Five servo motors in a palletizing robot each drive a spur gear of module 3 with teeth 34 mm wide: four work on 58-tooth gears at 120 mm centres, one on an 88-tooth gear at 165. One design should serve them all, 150 a year. The motor shaft is 35 mm in diameter with a 10 mm key, and has an M12 thread in its end; measured from the shaft's shoulder, it ends at 71 mm, while the driven teeth lie from 64 to 98. A hardened washer with a rim 41 across and 6 thick goes under the M12 head and its 1.1 mm lock washer; its spigot, 34.5 across, stands 9 mm into the pinion's bore. Torque reaches 63 N m in starting, either way, at up to 2500 rpm in grease, and the pinion must pass an 80 mm opening with its motor.

Both centre distances lead to the same number: 2 × 120 / 3 − 58 = 22 teeth, and 2 × 165 / 3 − 88 = 22. The tips are 72 across and pass the 80 mm opening.

The driven teeth lie mostly beyond the shaft's end, so the pinion is a 100 mm sleeve with its teeth on the far 38, two more than the gear at each side. The rest is a plain hub of 54. In the far end a recess of 43 x 19 takes the washer's rim and nearly all of the screw's head; the 10 mm of bore between its floor and the shaft's end take the spigot. The M12 pulls the sleeve against the shaft's shoulder.

At 63 N m the tooth force is 63 / 0.033 = 1.9 kN, about 56 MPa at the root over the 34 mm in mesh. Long life at 2500 rpm asks for hard flanks: 16MnCr5, turned, broached for the key, hobbed, case-hardened, then ground in the bore. Above the keyway 8.4 mm remain under the teeth, and over the recess 7.75, the least.

The part in CadQuery (millimetres):

```python
"""Pinion. The end that meets the shaft's shoulder is at z = 0; the teeth are at the far end, toward -z."""

import math
import cadquery as cq

LEAD = 1  # lead-in chamfers
MODULE = 3
PINION_TEETH = 22
GEAR_FACE = 34
PINION_LENGTH = 100
PINION_RECESS = 19
MOTOR_SHAFT = 35
MOTOR_KEY = (10, 20.8)


def polar(r, degrees):
    return r * math.cos(math.radians(degrees)), r * math.sin(math.radians(degrees))


BACKLASH = 0.15


def tooth_gap(module, teeth, bottom, face):
    """The gap between two 20 degree involute teeth, on the x axis."""
    pitch = module * teeth / 2
    base, root, over = pitch * math.cos(math.radians(20)), pitch - 1.25 * module, pitch + 1.1 * module

    def involute(r):
        angle = math.acos(min(base / r, 1))
        return math.tan(angle) - angle

    radii = [base + (over - base) * (k / 4) ** 1.5 for k in range(5)]
    flank = [polar(r, math.degrees((math.pi * module / 2 + BACKLASH) / (2 * pitch) - involute(pitch) + involute(r))) for r in radii]
    land = math.pi * module / 4 - 1.25 * module * math.tan(math.radians(20)) + BACKLASH / 2  # half of the hob's tip
    foot = polar(root, math.degrees(land / pitch))
    blend = polar(math.hypot(root, land + 0.15 * pitch), math.degrees(math.atan2(land + 0.15 * pitch, root) - 0.152))
    opposite = [(x, -y) for x, y in reversed(flank)]
    return (
        cq.Workplane("XY", origin=(0, 0, bottom))
        .moveTo(*foot)
        .threePointArc(blend, flank[0])
        .spline(flank[1:], includeCurrent=True)
        .threePointArc((over + 1, 0), opposite[0])
        .spline(opposite[1:], includeCurrent=True)
        .threePointArc((blend[0], -blend[1]), (foot[0], -foot[1]))
        .threePointArc((root, 0), foot)
        .close()
        .extrude(face)
    )


tip = MODULE * (PINION_TEETH + 2) / 2
bore = MOTOR_SHAFT / 2
recess = (MOTOR_SHAFT + 8) / 2
hub = 27
face = GEAR_FACE + 4
shoulder = face - PINION_LENGTH

profile = [
    (recess, -PINION_LENGTH),
    (tip, -PINION_LENGTH),
    (tip, shoulder),
    (hub + LEAD, shoulder),
    (hub, shoulder + LEAD),
    (hub, -LEAD),
    (hub - LEAD, 0),
    (bore + 0.5, 0),
    (bore, -0.5),
    (bore, PINION_RECESS - PINION_LENGTH),
    (recess, PINION_RECESS - PINION_LENGTH),
]
piece = cq.Workplane("XZ").polyline(profile).close().revolve(360, (0, 0, 0), (0, 1, 0))

gap = tooth_gap(MODULE, PINION_TEETH, -PINION_LENGTH, face)
for i in range(PINION_TEETH):
    piece = piece.cut(gap.rotate((0, 0, 0), (0, 0, 1), (i + 0.5) * 360 / PINION_TEETH))

key_width, key_reach = MOTOR_KEY
keyway = cq.Workplane("XY").box(key_reach, key_width, 400, centered=(False, True, True))

result = piece.cut(keyway)
```
